An inductive switch with a 2 mm range must see when a clamp's piston rod is fully drawn back, whatever angle the rod has been turned to, and this part is what it sees. It sits on the rod's end, 10.97 mm in diameter and 7.2 mm long between a shoulder and the neighbouring fork, and runs in a square lane with walls 11.8 mm from the axis and the switch's face 12.1 mm from the axis; 3.5 mm from the shoulder the rod has a 4.1 mm radial hole, through which an M4 x 6 screw with a soft pad, carried by this part, must press on an 8 mm spindle. Yearly need: 15,000.

Since the rod may stop at any angle, the target has to be round. A diameter of 22.4 mm puts its surface 0.9 mm from the switch, less than half the range, and leaves 0.6 mm to the wall of the lane. Plain C45 gives an inductive switch its full range, which aluminium or brass wouldn't.

The bore is 11 mm, a close sliding fit on the rod's end, and the width is 7 mm, so the collar isn't pinched between shoulder and fork.

A single M4 thread runs through the wall at mid-width. The wall is 5.7 mm thick, enough for the 6 mm screw to hold by about 5 mm of thread and still lie below the surface when its pad touches the spindle. The screw passes through the rod's hole, so it also keys the collar to the rod.

Everything is turned, reamed and tapped from bar, with 0.3 mm chamfers, and blackened.

CAD program (CadQuery, mm):

```python
"""Target collar. Trips the open switch at any turn of the rod. Its screw keys it to the rod, and presses a pad on the spindle to keep the setting."""

import cadquery as cq

M4 = (4, 0.7)
LEAD_IN = 0.3
COLLAR_D, COLLAR_BORE, COLLAR_W = 22.4, 11, 7


def ring(bore, d, width, edge=0):
    p = cq.Workplane("XY").circle(d / 2).circle(bore / 2).extrude(width)
    if edge:
        p = p.edges("%CIRCLE").chamfer(edge)
    return p


result = (
    ring(COLLAR_BORE, COLLAR_D, COLLAR_W, LEAD_IN)
    .copyWorkplane(cq.Workplane("XZ", origin=(0, -COLLAR_D / 2, COLLAR_W / 2)))
    .pushPoints([(0, 0)])
    .cskHole(M4[0], M4[0] + 2 * LEAD_IN, 90, depth=COLLAR_D / 2)
)
```
